Drive end of a linear axis, 1500 a year. The joint is x = 0, outside toward +x; z counts from the base.

- Profile, 120 × 106.5, top opening 75 wide: M6 screws at (±50.5, 99), (±40, 10); 5 mm dowels, 8 out, at (±53, 29), distance varying.
- Bearing pair, 47 × 28, x −5 to 23, z 76.5. An 8 mm plate clamps it, standing 0.8 off its recess: disc 51, four lobes of radius 5, M5 × 20 on a 60 circle. Thrust 3520 N both ways.
- Motor face at x 36: spigot 60 f7, 5 high; four M8 on an 80 circle at 45 degrees.
- The carriage's keel, 16 wide, stops at x −42.5, z 43.5, at 3520 N; buffer hole 5 × 8. Above z 107 the carriage reaches x −9.5, from z 101 to 107 x −15.5; its nut with the screw heads, z 52.5 to 100.5, reaches x −26.5.
- Steel band, 89 × 0.1, z 106.5, ends at x −0.5; clamped by a plate 88 × 8 × 1.5 and M4 set screws at x −5.5, y ±32.5.

Thrust, motor and stop all meet in this piece, so I keep it in one: A356, gravity die cast, then milled from three sides and painted. At this number a pressure die would not pay.

The bearings need 28 of length behind a recessed plate. The cover is 36 thick, and a boss reaches 10 into the profile, which leaves a shoulder 5 thick with a 41 bore behind the outer rings. The seat is 27.2 deep, so the rings stand 0.8 out and the plate always clamps them.

The plate's recess has 0.75 of room all round. Its lobes would cut the spigot, so the spigot is four segments with gaps of 17.

The band has to be clamped in front of the joint. A ledge 9 long holds the set screws above it, and an anvil 72 wide fits into the opening and backs it from below.

The stop's post tapers to about 13 × 10 and sees under 40 MPa. One dowel has a hole, the other a slot.

The part in FreeCAD (millimetres):

```python
"""Drive cover."""

import math
import FreeCAD as App
import Part
from FreeCAD import Vector

STROKE = 500
SLIDE_L = 162
SLIDE_TOP = 126.5
LEDGE_L, END_GAP = 9, 0.5
AXIS_Z = 76.5  # centre of the screw
X_MIN = END_GAP + SLIDE_L / 2
X_MAX = X_MIN + STROKE
PROFILE_L = STROKE + SLIDE_L + LEDGE_L + 2 * END_GAP
HALF_W = 60
PROFILE_H = 106.5
COVER_SCREWS = [(s * y, z) for y, z in ((50.5, 99), (40, 10)) for s in (1, -1)]
DOWELS = [(53, 29), (-53, 29)]
DOWEL_D = 5
DOWEL_FIT = 0.02
DOWEL_SOCKET = 9
DOWEL_SLOT = 1
BODY_L = 96
CLAMP_SLOT_H = 2
CLAMP_X = 5.5
DRIVE_CLAMP_Y = 32.5
CLAMP_SINK = 5.2
DRIVE_T = 36
DRIVE_ROWS = [(0, 61.5, 0.5, 121.5, 58.5, 111, 59.8, 2.2, 2.5, 25), (30, 60.7, 1.3, 120.7, 57.7, 111, 58.8, 3.2, 2.5, 25),
              (33, 60.6, 1.4, 120.6, 55.5, 111, 55.5, 6.5, 4, 14), (DRIVE_T, 58, 2.6, 117, 52.5, 110.5, 47, 9.5, 4, 6)]
DRAFT = 2
HEAD_SINK_D, HEAD_SINK = 11, 6.3
COVER_FLOOR, POST_W, POST_H, ROOT_R = 6, 16, 13, 1.5
DRIVE_POCKET = [(39, 46), (52, 46), (52, 89), (39, 89)]
RELIEF_Y, RELIEF_Z, RELIEF_TOP, RELIEF_DEPTH = 41, 34, 102, 1.5  # cast relief in the joint face
DRIVE_POST = PROFILE_L - X_MAX - BODY_L / 2
BUFFER_Z = 43.5
BUFFER_HOLE = 5
BUFFER_DEPTH = 8
LEDGE_TOP, LEDGE_ROOT_Y, LEDGE_TIP_Y, LEDGE_R = 116, 53, 47.5, 1
ANVIL_Y, ANVIL_Z = 36, 99  # ledge under the strip
SPIGOT_D, SPIGOT_H, SPIGOT_GAP, MOTOR_PCD, MOTOR_THREAD = 60, 5, 17, 80, 16  # motor face: spigot 60 f7, four M8
RETAINER_D = 51
RETAINER_T = 8
RETAINER_PCD = 60
LOBE_R = 5
LOBE_BLEND = 4
RETAINER_PLAY = 0.75
RETAINER_X = DRIVE_T - 5 - RETAINER_T
RETAINER_GAP = 0.8  # the outer rings stand this far out of their seat, less up to 0.5 of their tolerance, so the retainer always clamps them
POCKET_X = RETAINER_X - RETAINER_GAP
FIXED_D = 47
FIXED_RING_W = 14
FIXED_SHOULDER_D = 41
FIXED_BOSS_W = 57
FIXED_BOSS_L = 10
FIXED_W = 2 * FIXED_RING_W
FIXED_SEAT = FIXED_W - RETAINER_GAP
CLEARANCE = {3: 3.4, 4: 4.5, 5: 5.5, 6: 6.6}
TAP_DRILL = {3: 2.5, 4: 3.3, 5: 4.2, 6: 5, 8: 6.8}
POINT = 140  # drill point, degrees
SIDES = (1, -1)
INWARD, OUTWARD = Vector(-1, 0, 0), Vector(1, 0, 0)


def circle_of(pcd, angles, z=0):
    return [(pcd / 2 * math.cos(math.radians(a)), z + pcd / 2 * math.sin(math.radians(a))) for a in angles]


MOTOR_HOLES = circle_of(MOTOR_PCD, (45, 135, 225, 315), AXIS_Z)
RETAINER_SCREWS = circle_of(RETAINER_PCD, (0, 90, 180, 270))
MOTOR_TAP = (8, MOTOR_THREAD, 20)
RETAINER_TAP = (5, 13, 16)


def both_sides(half):
    """A closed outline from its right half."""
    return half + [(-p[0], *p[1:]) for p in reversed(half)]


def outline(x, corners, radius=0, inset=0):
    """A wire at x through corners (y, z) or (y, z, radius), moved inward by inset."""
    if sum(a[0] * b[1] - b[0] * a[1] for a, b in zip(corners, corners[1:] + corners[:1])) < 0:
        corners = corners[::-1]
    points = [Vector(x, c[0], c[1]) for c in corners]
    count = len(points)
    bends = []
    for i, c in enumerate(corners):
        before = (points[i] - points[i - 1]).normalize()
        after = (points[(i + 1) % count] - points[i]).normalize()
        n1, n2 = OUTWARD.cross(before), OUTWARD.cross(after)
        p = points[i] + (n1 + n2) * (inset / (1 + n1.dot(n2)))
        r = c[2] if len(c) > 2 else radius
        if not r:
            bends.append((p, None, p))
            continue
        r += -inset if before.cross(after).x > 0 else inset
        half = before.getAngle(after) / 2
        setback = r * math.tan(half)
        middle = p + (after - before).normalize() * (r / math.cos(half) - r)
        bends.append((p - before * setback, middle, p + after * setback))
    edges = []
    for i, (start, middle, end) in enumerate(bends):
        if middle is not None:
            edges.append(Part.Arc(start, middle, end).toShape())
        edges.append(Part.LineSegment(end, bends[(i + 1) % count][0]).toShape())
    return Part.Wire(edges)


def drafted(x, length, corners, radius=0, taper=DRAFT):
    """A tapered solid from its outline at x, length along the x axis."""
    inset = abs(length) * math.tan(math.radians(taper))
    return Part.makeLoft([outline(x, corners, radius), outline(x + length, corners, radius, inset)], True, True)


def drilled(d, depth, thread=0, length=0, sink=0):
    """A hole along +z with the drill's point, its thread at the major diameter and a countersink."""
    top = (thread or d) / 2
    mouth = [(sink / 2, 0), (top, sink / 2 - top)] if sink else [(top, 0)]
    step = [(top, length), (d / 2, length)] if thread else []
    tip = depth + d / 2 / math.tan(math.radians(POINT / 2))
    profile = [(0, 0), *mouth, *step, (d / 2, depth), (0, tip), (0, 0)]
    face = Part.Face(Part.makePolygon([Vector(r, 0, z) for r, z in profile]))
    return face.revolve(Vector(0, 0, 0), Vector(0, 0, 1), 360)


def tapped(thread, length, depth):
    return drilled(TAP_DRILL[thread], depth, thread, length, thread + 0.4)


def toward(point, way):
    """A place whose z points along way."""
    return App.Placement(Vector(*point), App.Rotation(Vector(0, 0, 1), way)).toMatrix()


def cover_outline(row):
    x, w, bottom, top, top_w, shoulder, bottom_w, foot, corner_r, shoulder_r = row
    return outline(x, both_sides([(bottom_w, bottom), (w, foot), (w, shoulder, shoulder_r), (top_w, top)]), corner_r)


def cover_pockets(side):
    """Cored pockets; the lower one joins the profile's hollow base to the room round the ball screw."""
    lower = both_sides([(31, 7), (31, 40), (POST_W / 2 + 3, 40), (POST_W / 2 + 3, 32)])
    return [(lower, 3.5)] + [([(s * y, z) for y, z in side], 5) for s in SIDES]


def cover_casting(rows, side_pocket, post):
    """The cover's body with its pockets and the stop's post, as cast: the joint lies at x = 0."""
    cover = Part.makeLoft([cover_outline(row) for row in rows], True, True)
    relief = both_sides([(RELIEF_Y, RELIEF_Z), (RELIEF_Y, RELIEF_TOP)])
    cover = cover.cut(drafted(RELIEF_DEPTH, -2 * RELIEF_DEPTH, relief, 4, -45))
    pocket_end = rows[-1][0] - COVER_FLOOR
    for corners, radius in cover_pockets(side_pocket):
        core = drafted(-1, pocket_end + 1, corners, radius)
        core = core.makeFillet(1.8, [e for e in core.Edges if e.BoundBox.XMin > pocket_end - 0.1])
        cover = cover.cut(core)
    # Post that stops the slide
    corners = both_sides([(POST_W / 2, BUFFER_Z - POST_H / 2), (POST_W / 2, BUFFER_Z + POST_H / 2)])
    cover = cover.fuse(drafted(RELIEF_DEPTH, -RELIEF_DEPTH - post, corners, 4)).removeSplitter()
    root = [e for e in cover.Edges
            if abs(e.CenterOfMass.x - RELIEF_DEPTH) < 0.1
            and abs(e.CenterOfMass.y) < POST_W / 2 + 0.1
            and abs(e.CenterOfMass.z - BUFFER_Z) < POST_H / 2 + 0.1]
    return cover.makeFillet(ROOT_R, root)


def slot_outline(x, width):
    """The dowel slot's outline at x."""
    y, z = DOWELS[1]
    r, h = width / 2, DOWEL_SLOT / 2
    a, b = Vector(x, y - h, z - r), Vector(x, y + h, z - r)
    c, d = Vector(x, y + h, z + r), Vector(x, y - h, z + r)
    return Part.Wire([
        Part.LineSegment(a, b).toShape(),
        Part.Arc(b, Vector(x, y + h + r, z), c).toShape(),
        Part.LineSegment(c, d).toShape(),
        Part.Arc(d, Vector(x, y - h - r, z), a).toShape(),
    ])


def cover_holes(thickness, post):
    """The four cover screws, a hole and a slot for the dowels, and the buffer."""
    fixed, slotted = DOWELS
    holes = [drilled(BUFFER_HOLE, BUFFER_DEPTH, sink=BUFFER_HOLE + 0.8).transformed(toward((-post, 0, BUFFER_Z), OUTWARD))]
    for y, z in COVER_SCREWS:
        head = Vector(thickness, y, z)
        holes.append(Part.makeCylinder(CLEARANCE[6] / 2, thickness, head, INWARD))
        holes.append(Part.makeCylinder(HEAD_SINK_D / 2, HEAD_SINK, head, INWARD))
    holes.append(drilled(DOWEL_D + DOWEL_FIT, DOWEL_SOCKET, sink=DOWEL_D + 0.6).transformed(toward((0, *fixed), OUTWARD)))
    holes.append(drilled(DOWEL_D - 0.1, DOWEL_SOCKET).transformed(toward((0, *slotted), OUTWARD)))
    for width, depth, taper in ((DOWEL_D + DOWEL_FIT, DOWEL_SOCKET, 0), (DOWEL_D + 0.6, 0.5, 45)):
        end_width = width - 2 * depth * math.tan(math.radians(taper))
        holes.append(Part.makeLoft([slot_outline(0, width), slot_outline(depth, end_width)], True, True))
    return holes


def retainer_outline(x, grow=0):
    """A disc with four lobes, about the screw's axis."""
    disc, lobe, blend = RETAINER_D / 2 + grow, LOBE_R + grow, LOBE_BLEND - grow
    # Centre of the blend between disc and lobe
    v = lobe + blend
    u = math.sqrt((disc + blend) ** 2 - v ** 2)
    angle = math.atan2(v, u)
    middle = (angle + 2.5 * math.pi) / 2
    on_disc = (disc * math.cos(angle), disc * math.sin(angle))
    on_blend = (u + blend * math.cos(middle), v + blend * math.sin(middle))
    diagonal = disc * math.sqrt(0.5)
    edges = []
    for cos, sin in ((1, 0), (0, 1), (-1, 0), (0, -1)):
        def at(a, b):
            return Vector(x, a * cos - b * sin, AXIS_Z + a * sin + b * cos)

        edges += [
            Part.Arc(at(on_disc[0], -on_disc[1]), at(on_blend[0], -on_blend[1]), at(u, -lobe)).toShape(),
            Part.LineSegment(at(u, -lobe), at(RETAINER_PCD / 2, -lobe)).toShape(),
            Part.Arc(at(RETAINER_PCD / 2, -lobe), at(RETAINER_PCD / 2 + lobe, 0), at(RETAINER_PCD / 2, lobe)).toShape(),
            Part.LineSegment(at(RETAINER_PCD / 2, lobe), at(u, lobe)).toShape(),
            Part.Arc(at(u, lobe), at(*on_blend), at(*on_disc)).toShape(),
            Part.Arc(at(*on_disc), at(diagonal, diagonal), at(on_disc[1], on_disc[0])).toShape(),
        ]
    return Part.Wire(edges)


def ledge_outline():
    return both_sides([(LEDGE_ROOT_Y, PROFILE_H + CLAMP_SLOT_H - LEDGE_R), (LEDGE_ROOT_Y, LEDGE_TOP)])


def anvil_outline():
    return both_sides([(ANVIL_Y, ANVIL_Z), (ANVIL_Y, LEDGE_TOP - 4)])


def ledge():
    """The ledge that takes the clamp screws, with rounded edges and a blend at its root."""
    plan = both_sides([(LEDGE_ROOT_Y + 1, 0), (LEDGE_TIP_Y, -LEDGE_L)])
    plan_face = Part.Face(Part.makePolygon([Vector(x, y, 0) for y, x in plan + plan[:1]]))
    part = drafted(0, -LEDGE_L, ledge_outline()).common(plan_face.extrude(Vector(0, 0, SLIDE_TOP)))
    # All edges but those of the root and the underside
    part = part.makeFillet(LEDGE_R, [e for e in part.Edges
                                     if e.CenterOfMass.x < -0.1 and e.CenterOfMass.z > PROFILE_H + CLAMP_SLOT_H])
    part = part.fuse(Part.makeBox(1, 2 * (LEDGE_ROOT_Y + 2), 13, Vector(0, -LEDGE_ROOT_Y - 2, LEDGE_TOP - 4 - 6.5))).removeSplitter()
    root = [e for e in part.Edges
            if abs(e.CenterOfMass.x) < 0.01
            and abs(e.CenterOfMass.y) < LEDGE_ROOT_Y + 0.1
            and PROFILE_H + CLAMP_SLOT_H < e.CenterOfMass.z < LEDGE_TOP + 0.1]
    return part.makeFillet(LEDGE_R, root)


def drive_cover_casting():
    anvil = drafted(RELIEF_DEPTH, -RELIEF_DEPTH - LEDGE_L, anvil_outline(), 2)
    # Boss behind the bearings, run into the ledge and the post
    boss_outline = both_sides([(FIXED_BOSS_W / 2, BUFFER_Z + 1, FIXED_D / 2), (FIXED_BOSS_W / 2, PROFILE_H - 1, 0)])
    boss = drafted(RELIEF_DEPTH, -RELIEF_DEPTH - FIXED_BOSS_L, boss_outline)
    cover = ledge().fuse(anvil).fuse(boss)
    return cover.fuse(cover_casting(DRIVE_ROWS, DRIVE_POCKET, DRIVE_POST)).removeSplitter()


cover = drive_cover_casting()
for hole in cover_holes(DRIVE_T, DRIVE_POST):
    cover = cover.cut(hole)

# Motor face, with a spigot in four segments
spigot = Part.makeCylinder(SPIGOT_D / 2 - 0.02, SPIGOT_H, Vector(DRIVE_T, 0, AXIS_Z), OUTWARD)
spigot = spigot.makeChamfer(0.4, [e for e in spigot.Edges if e.CenterOfMass.x > DRIVE_T + SPIGOT_H - 0.01])
for w, h in ((SPIGOT_GAP, MOTOR_PCD), (MOTOR_PCD, SPIGOT_GAP)):
    spigot = spigot.cut(Part.makeBox(SPIGOT_H, w, h, Vector(DRIVE_T, -w / 2, AXIS_Z - h / 2)))
cover = cover.fuse(spigot).removeSplitter()
for y, z in MOTOR_HOLES:
    cover = cover.cut(tapped(*MOTOR_TAP).transformed(toward((DRIVE_T, y, z), INWARD)))
cover = cover.cut(Part.Face(retainer_outline(POCKET_X, RETAINER_PLAY)).extrude(Vector(DRIVE_T, 0, 0)))
for y, z in RETAINER_SCREWS:
    cover = cover.cut(tapped(*RETAINER_TAP).transformed(toward((POCKET_X, y, AXIS_Z + z), INWARD)))

# Seat and shoulder of the fixed bearings
seat = Vector(POCKET_X, 0, AXIS_Z)
cover = cover.cut(Part.makeCylinder(FIXED_D / 2, FIXED_SEAT, seat, INWARD))
cover = cover.cut(Part.makeCylinder(FIXED_SHOULDER_D / 2, POCKET_X + FIXED_BOSS_L, seat, INWARD))
cover = cover.cut(Part.makeCone(FIXED_D / 2 + 0.5, FIXED_D / 2, 0.5, seat, INWARD))

# Strip clamp
cover = cover.cut(Part.makeBox(LEDGE_L, 2 * HALF_W, CLAMP_SLOT_H, Vector(-LEDGE_L, -HALF_W, PROFILE_H)))
for s in SIDES:
    screw = Vector(-CLAMP_X, s * DRIVE_CLAMP_Y, LEDGE_TOP)
    cover = cover.cut(Part.makeCylinder(2, LEDGE_TOP - PROFILE_H - 1, screw, Vector(0, 0, -1)))
    cover = cover.cut(Part.makeCone(CLAMP_SINK / 2, 2, CLAMP_SINK / 2 - 2, screw, Vector(0, 0, -1)))

result = cover.removeSplitter()
Part.show(result)
```
